Two clean-water tanks hang side by side on a single upright post of our sprayer, one row of fixings above them and one below, 520 mm apart. Each row needs a carrier between post and tanks: two a machine, 120 a year.

Along x, from the machine's centre line:
- The post is a 50.8 mm square steel tube, from -215 to -164 mm. The carrier lies on its front face.
- The tanks' ears have 9 mm holes for M8, at -410, -340, -270 and -80 mm. They lie on the carrier's front.

Full, the larger tank weighs 44 kg, centred at -175 mm and 180 mm forward of the carrier, and the smaller 17 kg, at -375 mm and 135 mm forward. Allow 3 g for ruts; one carrier may take all the weight. The screws go in from the front, with no room for a nut behind. Outdoors, wet.

Both tanks share four fixings in a row, so the carrier is one straight strip with all four threads in it. It is laser-cut from 9.53 mm mild steel, tapped M8, welded across the post and painted with the frame. The thickness gives more than one diameter of thread, which saves nuts that nobody could hold.

Most of the strip hangs out on one side. At the post's edge, the small tank and the larger one's outer screw give about 38 N m, or 114 N m at 3 g. On a strip 40 mm high, or 2.5 cm³, that is about 45 MPa. The tanks also pull the upper strip forward with some 33 N m, on 0.6 cm³: 55 MPa more.

It is 360 mm long, 15 mm past the outermost holes, with 6 mm corners. The post falls between two of the holes, so no screw runs into the tube.

The part in CadQuery (millimetres):

```python
"""Water rail."""

import cadquery as cq

PLATE_10 = 9.53
WATER_RAIL = 30
WATER_EAR = 15
WATER_TANKS = {"Rinse tank": (-175, 250, 360), "Hand-wash tank": (-375, 130, 270)}  # middle, width and depth
SIDES = (-1, 1)


def water_screws():
    return [x + s * (width / 2 - 2 * WATER_EAR) for x, width, _ in WATER_TANKS.values() for s in SIDES]


xs = water_screws()
rail = (
    cq.Workplane("XY")
    .center((min(xs) + max(xs)) / 2, 0)
    .rect(max(xs) - min(xs) + WATER_RAIL, WATER_RAIL + 10)
    .extrude(PLATE_10)
    .edges("|Z")
    .fillet(6)
    .faces(">Z")
    .workplane(origin=(0, 0, 0))
    .pushPoints([(x, 0) for x in xs])
    .hole(8)
)

result = rail
```
